- Sets one end of a front derailleur's travel; the link's flat stop face comes to rest on its tip.
- Datum: underside of the head at the nominal setting. The M4 thread in the aluminium body starts 7 mm below it and ends 12.5 to 13.5 mm below it. The tip must reach 16 mm.
- A coil spring, 5.7 mm outside and 4.3 mm inside, fills the first 7 mm and pushes on the head.
- The head sits in a well 6.2 mm across.
- The stop face tilts by up to about 14° from square over the range of settings.
- Push on the tip: 470 N.
- Turned with an ordinary cross-head screwdriver; rain and salt.
- Two per derailleur: 60,000 a year.

Because the stop face tilts, a flat tip would touch it with an edge and dig in. The tip is therefore a dome of 4 mm radius that runs 24° to each side before it turns into a cone, so the contact stays on the dome at 14°.

It is M4 × 16 under the head. At 470 N the thread's core has about 470 / 7.7 = 61 MPa, so stainless 304 is ample, and it needs no plating that a screwdriver could damage.

The head is 5.8 mm across: wide enough to cover the spring, and 0.2 mm clear of the well all round. It is 3.5 mm high, with a cross recess 2 mm deep. At 60,000 a year, cold heading forms head, recess and dome, and the thread is rolled.

The model, in CadQuery:

```python
"""Limit screw."""

from math import atan2, cos, radians, sin, tan
import cadquery as cq

LIMIT_HEAD_D = 5.8
LIMIT_HEAD_H = 3.5
CROSS_L = 3.8
CROSS_W = 0.9
CROSS_DEPTH = 2
LIMIT_M, LIMIT_L, TIP_R, TIP_ARC = 4, 16, 4, 24  # with a domed tip

r = LIMIT_M / 2
head_r = LIMIT_HEAD_D / 2
tip = radians(TIP_ARC)
corner = TIP_R * tan(tip / 2) + 0.05

# The head's top slopes up from its rim, which is rounded by 1
rim = LIMIT_HEAD_H - 0.6
slope = atan2(LIMIT_HEAD_H - rim, head_r - 1.2)
back = tan((radians(90) - slope) / 2)

piece = (
    cq.Workplane("XZ")
    .moveTo(0, -LIMIT_L)
    .lineTo(0.05, -LIMIT_L)
    .tangentArcPoint(
        (0.05 + TIP_R * sin(tip), TIP_R * (1 - cos(tip)) - LIMIT_L), relative=False
    )
    .lineTo(r, (r - corner) * tan(tip) - LIMIT_L)
    .lineTo(r, 0)
    .lineTo(head_r - 0.2, 0)
    .tangentArcPoint((head_r, 0.2), relative=False)
    .lineTo(head_r, rim - back)
    .tangentArcPoint(
        (head_r - back * cos(slope), rim + back * sin(slope)), relative=False
    )
    .lineTo(1.2, LIMIT_HEAD_H)
    .lineTo(0, LIMIT_HEAD_H)
    .close()
    .revolve(360, (0, 0, 0), (0, 1, 0))
)

# A cross recess, without its taper
floor = cq.Workplane("XY", origin=(0, 0, LIMIT_HEAD_H - CROSS_DEPTH))
recess = floor.rect(CROSS_L, CROSS_W).extrude(CROSS_DEPTH).union(
    floor.rect(CROSS_W, CROSS_L).extrude(CROSS_DEPTH)
)

result = piece.cut(recess)
```
